This housing grips a servo motor's stator, joins its end castings and sheds 335 W to still air at about 105 °C, in coolant spray; 3,000 are needed a year. Measured from its front face, the stator (159.75 mm across, steel) lies from 42 to 222 mm and passes on 119 N m; the end castings meet it at 0 and 264 mm with 159.99 mm spigots 5 mm long, a 2 mm O-ring and four M8 screws each on a 187 mm circle, starting at 31° (anticlockwise from the right, seen from behind). M12 bolts with 24 mm washers, just ahead of that face on a 200 mm circle at 45°, are tightened from behind; the width limit is 180 mm, and the top carries a 57 mm wide gasket from 187 to 262 mm, M4 screws at 217 and 239 (20 either side), an M5 earth screw at 211 (1 mm to the right, seen from behind), a 20 mm lead hole at 239 and two M8 lifting eyes, 45 either side, at 93 and 142 mm.

Heat, and a section that can stay constant over 264 mm, point to extruded 6063-T6. The outline is a cross, 178 mm over its arms, with 88 mm radius corners between them, because the M12 washers reach in to that radius.

Each side has 15 fins, 3 to 7 mm deep. Their floors leave about 5 mm of wall or more over the stator; they are shallow beside the M8 holes. The frame's own faces do not shed the whole 335 W: in 40 °C air, at 105 °C, they give off about 100 W by convection (0.26 m² at 6 W/m²K) and, painted black, 95 W by radiation, 195 W in all. Deeper fins would break the width limit or thin the wall, so the other 140 W goes through the front casting into the machine plate. The machine's designer is asked for a plate of about 550 x 550 x 30 mm in painted aluminium, and the motor's rating is given for that plate; on a smaller one the motor must carry less load. The plate's two faces, 0.6 m² at about 10 W/m²K, shed 140 W when 23 K above the air. That leaves 42 K for the way there, of which the frame's 6,700 mm² section takes about 14 K, and the casting with its joints about 15 K.

The stator seat is 159.5 mm, so the stator is shrunk in with 0.25 mm. At 105 °C some 0.06 to 0.09 mm of that is left. The stator enters from the rear and stops on a 156 mm land.

At each end a 160 mm register, behind the O-ring's seat, takes the spigot. Both registers are finish-bored after shrinking, since the stator pulls the frame oval.

A smooth strip, 57 mm wide, seats the gasket. The holes for the lifting eyes end about 1.3 mm short of the bore.

The model, in FreeCAD:

```python
"""Frame. z runs rearward from the front face, y up, x to the right seen from behind.
Stations, and names ending in _S, count from the motor's mounting face, 20 mm ahead of the front face.
For what sits on top (EYES, BOX_SCREWS, EARTH), x runs forward and y to the left seen from behind."""

import FreeCAD as App
import Part
from FreeCAD import Vector
import math

PITCH = {2.5: 0.45, 3: 0.5, 4: 0.7, 5: 0.8, 6: 1, 8: 1.25, 16: 2}
GASKET_GAP = 0.8
FRAME_S, FRAME_L, FRAME_BORE = 20, 264, 160
FRAME_LAND, REGISTER_L = 156, 8  # the stator stops on a land of the extruded bore
STATOR_SEAT = FRAME_BORE - 0.5  # leaves stock in the registers, which are finished once the stator is shrunk in
FRAME_HALF, FRAME_ARM, FRAME_R = 89, 55, 88  # a cross, with arcs between its arms
FIN_PITCH, FIN_TIP, FIN_FOOT = 7.7, 2.2, 3
FIN_ROOTS = (85, 84.5, 83, 82, 82, 85.5, 86)  # floors of the gaps, from the middle outward
RIB_PITCH, RIB_W, RIB_DEEP, RIB_COUNT = 2, 1.4, 0.6, 8  # fine grooves on top, ledges and arcs
STRIP_HALF, CHANNEL_W, CHANNEL_DEEP = 28.5, 3, 1.5  # smooth strip for the gasket
BOLT_PCD, BOLT_ANGLE, BOLT_THREAD = 187, 31, 22  # four M8 at each end, in a pinwheel
SEAL_SEAT_D = 165.4
SEAL_SEAT_DEEP = 1.5
EYES = ((113, -45, 75), (162, 45, 20))  # station, y, turn of the ring
EYE_THREAD, EYE_SPARE, EYE_SPOT_D = 17.5, 1.6, 18  # the core hole stops short of the bore
LEAD_S, LEAD_HOLE = 259, 20  # way of the phase leads
STACK_S = 62
BOX_H = 33
BOX_SCREWS = (22, 40)
EARTH = (17, -1)
EARTH_SPOT_D = 12
EARTH_WASHER = (10, 5.3, 1)  # ISO 7089 M5, in the gasket under the earth screw
BOX_H0 = FRAME_HALF + GASKET_GAP
POWER = dict(s=248, base=BOX_H0 + BOX_H + GASKET_GAP, top=150, shell=50.8, bore=46, back=46, flange=57.2, t=3.2, holes=44.5, screw=4, pin=5.7, tpi=18,
             contacts=[(7.2, -7.2), (7.2, 7.2), (-7.2, -7.2), (-7.2, 7.2)])  # power connector over the gasket; only its station s is used here


def polar(radius, degrees):
    return radius * math.cos(math.radians(degrees)), radius * math.sin(math.radians(degrees))


def ring_of(diameter, count, start=0):
    return [polar(diameter / 2, start + 360 * k / count) for k in range(count)]


def corners_of(length, width):
    return [(a * length / 2, b * width / 2) for a, b in ((1, 1), (-1, 1), (-1, -1), (1, -1))]


def chamfered(profile):
    """Corners (diameter, z) of a turned profile; a third number is a chamfer there."""
    out = []
    for k, (d, z, *size) in enumerate(profile):
        for other in (profile[k - 1], profile[(k + 1) % len(profile)]) if size else ():
            share = size[0] / math.hypot((other[0] - d) / 2, other[1] - z)
            out.append((d + (other[0] - d) * share, z + (other[1] - z) * share))
        out += [] if size else [(d, z)]
    return out


def outline(points):
    """A face through corners (x, y), given in order either way round; a third number rounds that corner."""
    corners = [Vector(p[0], p[1], 0) for p in points]
    count = len(corners)
    runs = []  # each corner as a single point, or as start, middle and end of its arc
    for k, corner in enumerate(corners):
        if len(points[k]) < 3:
            runs.append((corner,))
            continue
        radius = points[k][2]
        back = (corners[k - 1] - corner).normalize()
        ahead = (corners[(k + 1) % count] - corner).normalize()
        inward = (back + ahead).normalize()
        angle = back.getAngle(ahead) / 2
        reach = radius / math.tan(angle)
        runs.append((corner + back * reach, corner + inward * (radius / math.sin(angle) - radius), corner + ahead * reach))
    edges = []
    for k, run in enumerate(runs):
        if len(run) == 3:
            edges.append(Part.Arc(*run).toShape())
        edges.append(Part.LineSegment(run[-1], runs[(k + 1) % count][0]).toShape())
    return Part.Face(Part.Wire(edges))


def half(profile):
    """Half section of a turned profile, for a revolve about z."""
    points = [Vector(d / 2, 0, z) for d, z in chamfered(profile)]
    return Part.Face(Part.makePolygon(points + points[:1]))


def core_depth(size, thread, spare=3):
    return thread + spare * PITCH[size]


def drilled(shape, places, diameter, depth):
    """The shape with a hole at each place (point, direction into the material)."""
    return shape.cut([Part.makeCylinder(diameter / 2, depth, point, into) for point, into in places]).removeSplitter()


def tapped(shape, places, size, thread, spare=3):
    """The shape with a blind tapped hole at each place."""
    shape = drilled(shape, places, size, thread)
    return drilled(shape, places, size - PITCH[size], core_depth(size, thread, spare))


def on_rear(z, spots):
    return [(Vector(x, y, z), Vector(0, 0, -1)) for x, y in spots]


def on_front(z, spots):
    return [(Vector(x, y, z), Vector(0, 0, 1)) for x, y in spots]


def on_top(height, spots):
    """Spots (x, z) on a face that looks up."""
    return [(Vector(x, height, z), Vector(0, -1, 0)) for x, z in spots]


BOLTS = ring_of(BOLT_PCD, 4, BOLT_ANGLE)
BOX_HOLES = corners_of(*BOX_SCREWS)
BOX_LEAD = (POWER["s"] - LEAD_S, 0)
EYE_SPOTS = [(-y, s - FRAME_S) for s, y, _ in EYES]


def seen_from_axis(spots, z):
    """Spots (x, y) of an upright piece as (x, z) of the piece under it."""
    return [(-y, z - x) for x, y in spots]


def frame_corners():
    """The extruded section: fins on the sides, fine grooves on ledges, arcs and top. The underside is as the top"""
    vee = ((RIB_W / 2, 0), (0, RIB_DEEP), (-RIB_W / 2, 0))
    knee = math.sqrt(FRAME_R**2 - FRAME_ARM**2)
    quarter = []
    for k, root in enumerate(FIN_ROOTS):
        low, high = k * FIN_PITCH, (k + 1) * FIN_PITCH
        quarter += [(FRAME_HALF, low + FIN_TIP / 2, 0.8), (root, low + FIN_FOOT / 2, 1.5), (root, high - FIN_FOOT / 2, 1.5), (FRAME_HALF, high - FIN_TIP / 2, 0.8)]
    quarter += [(FRAME_HALF, FRAME_ARM, 0.8)]
    quarter += [(knee + RIB_PITCH * k + along, FRAME_ARM - deep) for k in range(RIB_COUNT, 0, -1) for along, deep in vee]
    quarter += [(knee, FRAME_ARM)]
    quarter += [polar(FRAME_R - deep, 45 + math.degrees((RIB_PITCH * (k - (RIB_COUNT - 1) / 2) - along) / FRAME_R)) for k in range(RIB_COUNT) for along, deep in vee]
    quarter += [(FRAME_ARM, knee, 1.5), (FRAME_ARM, FRAME_HALF, 1.5)]
    edge = STRIP_HALF + CHANNEL_W
    quarter += [(edge + RIB_PITCH * k + along, FRAME_HALF - deep) for k in range(RIB_COUNT, 0, -1) for along, deep in vee]
    quarter += [(edge, FRAME_HALF), (edge - 0.5, FRAME_HALF - CHANNEL_DEEP), (STRIP_HALF + 0.5, FRAME_HALF - CHANNEL_DEEP), (STRIP_HALF, FRAME_HALF)]
    upper = quarter + [(-x, *rest) for x, *rest in reversed(quarter)]
    return upper + [(-x, -y, *rest) for x, y, *rest in upper]


STACK_Z = STACK_S - FRAME_S
FRAME_MOUTH = [(SEAL_SEAT_D, 0), (SEAL_SEAT_D, SEAL_SEAT_DEEP), (FRAME_BORE, SEAL_SEAT_DEEP, 0.5)]
FRAME_FRONT = [*FRAME_MOUTH, (FRAME_BORE, REGISTER_L), (FRAME_LAND, REGISTER_L)]
FRAME_REAR = [(d, FRAME_L - z, *c) for d, z, *c in [*FRAME_MOUTH, (FRAME_BORE, REGISTER_L), (STATOR_SEAT, REGISTER_L)]]
FRAME_BOX_HOLES = seen_from_axis(BOX_HOLES, POWER["s"] - FRAME_S)
FRAME_EARTH, FRAME_LEAD = seen_from_axis([EARTH, BOX_LEAD], POWER["s"] - FRAME_S)
EARTH_SUNK = EARTH_WASHER[2] - GASKET_GAP
FRAME_WALL = 14  # depth of the holes through the top

frame = outline(frame_corners()).extrude(Vector(0, 0, FRAME_L))
bore = half([(0, 0), *FRAME_FRONT, (FRAME_LAND, STACK_Z), (STATOR_SEAT, STACK_Z), *FRAME_REAR[::-1], (0, FRAME_L)])
frame = frame.cut(bore.revolve(Vector(0, 0, 0), Vector(0, 0, 1), 360))
for end in (on_front(0, BOLTS), on_rear(FRAME_L, BOLTS)):
    frame = tapped(frame, end, 8, BOLT_THREAD)
eyes = on_top(FRAME_HALF, EYE_SPOTS)
frame = drilled(frame, eyes, EYE_SPOT_D, RIB_DEEP)
frame = tapped(frame, eyes, 8, EYE_THREAD, EYE_SPARE)
for spots, diameter in ((FRAME_BOX_HOLES, 4), ([FRAME_EARTH], 5), ([FRAME_LEAD], LEAD_HOLE)):
    frame = drilled(frame, on_top(FRAME_HALF, spots), diameter, FRAME_WALL)
frame = drilled(frame, on_top(FRAME_HALF, [FRAME_EARTH]), EARTH_SPOT_D, EARTH_SUNK)

result = frame
Part.show(result)
```
